Two deck plates of a spraying drone must stay 44 mm apart, face to face, and this piece stands between them at eight places, and at four more under a battery hatch in the upper plate's opening. An M3 screw enters each end along the axis, reaching 6.1 mm in through a plate or 7 mm where the upper end carries the battery hatch; there, four pieces share 3.9 kg of batteries, about 29 N each in a 3 g landing. Spray and rinse water reach it, and 2,400 are needed a year.

The length matters most here, because all twelve pieces must match. Turning from 6061 bar gives both faces square to the axis and a repeatable 44 mm, and 2,400 a year suits a bar lathe.

A diameter of 7 mm leaves 2 mm of wall round an M3 thread. The section there is 31 mm², so 29 N is about 1 MPa. Handling and the thread decide the size, not the load.

Each end has 8 mm of full thread, 1 mm more than the longest screw uses, and the drill runs 1.5 mm deeper so that the tap has room. The ends are the same, so the piece goes in either way up. Chamfers of 0.5 mm keep burrs off the plates, and anodising protects it from the spray.

CAD program (FreeCAD, mm):

```python
"""Deck spacer."""

import FreeCAD as App
import Part
from FreeCAD import Vector

PITCH = {3: 0.5, 4: 0.7, 5: 0.8, 6: 1.0}  # ISO metric coarse
LEAD = 0.5  # chamfer round the outer edge of each end
DECK_GAP = 44
SPACER_D = 7
SCREW_DEPTH = 8  # thread for the plates' screws
Z = Vector(0, 0, 1)


def hole(part, start, way, d, depth):
    return part.cut(Part.makeCylinder(d / 2, depth, start, way))


def tapped(part, start, way, m, depth):
    """A blind thread, drilled three pitches deeper."""
    part = hole(part, start, way, m, depth)
    return hole(part, start, way, m - PITCH[m], depth + 3 * PITCH[m])


spacer = Part.makeCylinder(SPACER_D / 2, DECK_GAP)
spacer = spacer.makeChamfer(LEAD, [e for e in spacer.Edges if isinstance(e.Curve, Part.Circle)])
spacer = tapped(spacer, Vector(0, 0, 0), Z, 3, SCREW_DEPTH)
spacer = tapped(spacer, Vector(0, 0, DECK_GAP), -Z, 3, SCREW_DEPTH)

result = spacer
Part.show(result)
```
